Each drive wheel of a cart for 80 kg hangs with its gearmotor on an arm that follows the floor. Design the arm. The datum is the wheel axle with the arm level.

- Gearmotor: 46 mm pilot on the axle; four M6 screws on a 104 mm circle centred 18 above it, at the corners of an upright square.
- Hinge tube: 22 mm outside where it passes the arm, with a 26 mm shoulder on the outboard face; 150 ahead and 23 below.
- Spring seat: a level plate 6 thick, 20 wide at its root, its middle 90 ahead and 8 below.
- Swing: wheel 6.5° down to 5° up. The rise ends on a 22 mm rubber pad, 32 ahead, its face level and 78 above.
- Floor 65 below; keep 20 clear.
- The tyre's middle runs 28 outboard of the arm's. It carries up to 237 N upward and 140 N sideways at the floor; drive torque peaks at 10.8 N m.
- Left and right are both needed, 400 in all a year, for dry indoor use.

Everything the arm holds can be placed in one plane, so it is a flat plate, and turning it over gives the other hand. I laser cut it from 6 mm S235, tap and ream it in one jig, and zinc plate it only after the welding, since zinc gives off harmful fumes under the arc.

The side force sets the stress. At the edge of the hinge tube, 137 mm from the axle, 140 N gives 19 N m on a section 38 high and 6 thick, or about 84 MPa. A twist of up to 12.9 N m adds about 30 MPa of shear. Six millimetres also gives the M6 threads one diameter of length.

The gearmotor's pilot has a 46.3 mm hole. The hinge tube gets a reamed 22 mm seat, and the spring seat's root a slot of 20.2 x 6.2, so both are placed before welding.

From the axle to the corner 47 mm ahead, the upper edge slopes by 5°. At the end of the rise this part is level and meets the pad flat. The eye reaches 17 mm below the hinge, which leaves 25 mm to the floor.

The model, in OpenSCAD:

```openscad
// Swing arm. One flat trailing arm for both sides, drawn with the origin on the floor, 65 under the axle,
// at the middle of the plate's thickness; -y is ahead and z is up. Its upper edge lies flat on the stop pad
// at the end of the rise; the slot takes the spring seat.

$fn = 96;

TAB = 20;
TAB_PLAY = 0.2;
BASE_Z = 148;
WHEEL_D = 130;
AXLE_Z = WHEEL_D / 2;
GEAR_OFFSET = 18;
GEAR_CIRCLE = 104;
GEAR_PILOT = 46;
ARM_T = 6;
ARM_HALF = 47;
ARM_EYE = 17;
ARM_NECK_Z = 80;
ARM_R = 6;
PIVOT_Y = -150;
PIVOT_Z = 42;
SWING = [-6.5, 5];  // degrees; the wheel moves from 17 below its level place to 13 above it
BOSS_SEAT = 22;
STOP_PAD_T = 5;
SPRING_Y = -90;
SPRING_SEAT_Z = 54;

function corners(size, at = [0, 0]) =
    [for (j = [-1, 1], i = [-1, 1]) at + [i * size[0] / 2, j * size[1] / 2]];

GEAR_BOLTS = corners([GEAR_CIRCLE / sqrt(2), GEAR_CIRCLE / sqrt(2)]);

// Where a level line of the arm at the height z passes y, once the arm has swung by that angle.
function swung(y, z, angle) =
    PIVOT_Z + (z - PIVOT_Z) / cos(angle) + (y - PIVOT_Y) * tan(angle);

// The points of an arc of radius r that rounds the corner p between its neighbours a and b.
function rounded(a, p, b, r) =
    r == 0 ? [p] :
    let (
        u = (a - p) / norm(a - p),
        v = (b - p) / norm(b - p),
        half = acos(u * v) / 2,
        centre = p + (u + v) / norm(u + v) * r / sin(half),
        start = p + u * r / tan(half) - centre,
        from = atan2(start[1], start[0]),
        turn = (cross(u, v) < 0 ? 1 : -1) * (180 - 2 * half),
        steps = ceil($fn * abs(turn) / 360)
    )
    [for (k = [0 : steps]) centre + r * [cos(from + turn * k / steps), sin(from + turn * k / steps)]];

// A closed outline from [point, radius] pairs.
function fillet_polyline(pts) =
    let (n = len(pts))
    [for (i = [0 : n - 1])
        each rounded(pts[(i + n - 1) % n][0], pts[i][0], pts[(i + 1) % n][0], pts[i][1])];

ARM_BOLTS = [for (p = GEAR_BOLTS) p + [0, AXLE_Z + GEAR_OFFSET]];

low = AXLE_Z + GEAR_OFFSET - ARM_HALF;
high = AXLE_Z + GEAR_OFFSET + ARM_HALF;
land = [for (y = [0, -ARM_HALF]) [y, swung(y, BASE_Z - STOP_PAD_T, -SWING[1])]];
nose = PIVOT_Y - ARM_EYE;
outline = [
    [[ARM_HALF, low], ARM_R],
    [[ARM_HALF, high], ARM_R],
    [land[0], 0],
    [land[1], ARM_R],
    [[-ARM_HALF, ARM_NECK_Z], 2 * ARM_R],
    [[nose, PIVOT_Z + ARM_EYE], 2.5 * ARM_R],
    [[nose, PIVOT_Z - ARM_EYE], 2.5 * ARM_R],
    [[PIVOT_Y, PIVOT_Z - ARM_EYE], 0],
    [[-ARM_HALF, low], 0]
];

module arm() {
    rotate([90, 0, 90])
        linear_extrude(height = ARM_T, center = true)
            difference() {
                polygon(fillet_polyline(outline));
                translate([SPRING_Y, SPRING_SEAT_Z + ARM_T / 2])
                    square([TAB + TAB_PLAY, ARM_T + TAB_PLAY], center = true);
                translate([0, AXLE_Z])
                    circle(d = GEAR_PILOT + 0.3);
                translate([PIVOT_Y, PIVOT_Z])
                    circle(d = BOSS_SEAT);
                for (p = ARM_BOLTS)
                    translate(p)
                        circle(d = 6);
            }
}

arm();
```
